At the end away from its servo, a tilting camera cradle turns through 120 degrees in a ball bearing, and this piece joins the cradle's arm to that bearing. From the arm's outer face, the bearing, of 5 mm bore with a 6.2 mm inner ring, lies between 14.4 and 17.4 mm; the arm has a 6.5 mm bore on the axis and four 3.2 mm holes on a 14 mm circle, through which M3 screws come from the inside with 3 mm of arm under their heads. The piece must slide 1 mm inward and 5 mm outward in the bearing, so that only the servo locates the cradle, with a washer and an M3 screw to keep it in; it carries about 20 N in a hard landing, in dry air, and 200 a year are needed.

Sliding sets the lengths. The shoulder stands at 14.4 - 5 = 9.4 mm and the tip at 17.4 + 1 = 18.4 mm, which leaves a 9 mm journal. At 4.98 mm it slides in the bearing by hand. The neck tapers from 8 mm to 6.2 mm at the shoulder, so it can touch only the inner ring.

A 6.45 mm spigot centres the piece in the arm's bore, so the screws need not. The 20 mm flange is 4 mm thick and tapped for the four M3 screws.

In a hard landing 20 N acts 6.5 mm beyond the shoulder. That 130 N mm, in a 4.98 mm journal with a 2.5 mm hole, is about 11 MPa, so 6061 is enough.

Journal and flange are turned in one chucking, which keeps them true to each other. The back and spigot follow in a second, and the four holes are tapped in a jig.

The model, in CadQuery:

```python
"""Pivot hub."""

from math import cos, radians, sin
import cadquery as cq

M3 = 3
M3_CORE = 2.5
LEAD_IN = 0.3
LEG_SEAT = 105
TAP_DEPTH, DRILL_DEPTH = 8, 10
BEARING_W = 3
BEARING_RING = 6.2
FLANGE_T = 0.6
JOURNAL_D = 4.98
BRACKET_T = 3
ARM_Y = 87
HORN_D = 20
HORN_PCD = 14
HUB_T, HUB_NECK_D, SPIGOT_D, SPIGOT_L = 4, 8, 6.45, 2.5  # the spigot centres the hub in the far arm
FLOAT_IN, FLOAT_OUT = 1, 5  # the servo alone locates the cradle: the hub slides in its bearing, outward far enough to free the arms


def polar(radius, angle):
    """(x, y) at a radius from the hub's axis and an angle from +y."""
    return radius * sin(radians(angle)), radius * cos(radians(angle))


BRACKET_Y = LEG_SEAT - BRACKET_T  # inner face
HUB_L = BRACKET_Y - FLANGE_T - ARM_Y  # to the bearing
HORN_HOLES = [polar(HORN_PCD / 2, angle) for angle in (45, 135, 225, 315)]


def tapped_end(tip):
    """(radius, height) down a blind M3 hole."""
    return [(M3 / 2, tip), (M3 / 2, tip - TAP_DEPTH), (M3_CORE / 2, tip - TAP_DEPTH), (M3_CORE / 2, tip - DRILL_DEPTH), (0, tip - DRILL_DEPTH - 0.3 * M3_CORE)]


HUB_SHOULDER, HUB_TIP = HUB_L - FLOAT_OUT, HUB_L + BEARING_W + FLOAT_IN
HUB_BACK = [(SPIGOT_D / 2 - LEAD_IN, -SPIGOT_L), (SPIGOT_D / 2, LEAD_IN - SPIGOT_L), (SPIGOT_D / 2, 0), (HORN_D / 2 - LEAD_IN, 0), (HORN_D / 2, LEAD_IN)]
HUB_SIDE = [(HORN_D / 2, HUB_T - LEAD_IN), (HORN_D / 2 - LEAD_IN, HUB_T), (HUB_NECK_D / 2, HUB_T), (HUB_NECK_D / 2, HUB_SHOULDER - 1),
            (BEARING_RING / 2, HUB_SHOULDER), (JOURNAL_D / 2, HUB_SHOULDER), (JOURNAL_D / 2, HUB_TIP - LEAD_IN), (JOURNAL_D / 2 - LEAD_IN, HUB_TIP)]

# the far end of the tilt axis
hub = (
    cq.Workplane("XZ")
    .polyline([(0, -SPIGOT_L), *HUB_BACK, *HUB_SIDE, *tapped_end(HUB_TIP)])
    .close()
    .revolve(360, (0, 0), (0, 1))
    .cut(cq.Workplane("XY").pushPoints(HORN_HOLES).circle(M3 / 2).extrude(HUB_T))
)

result = hub
```
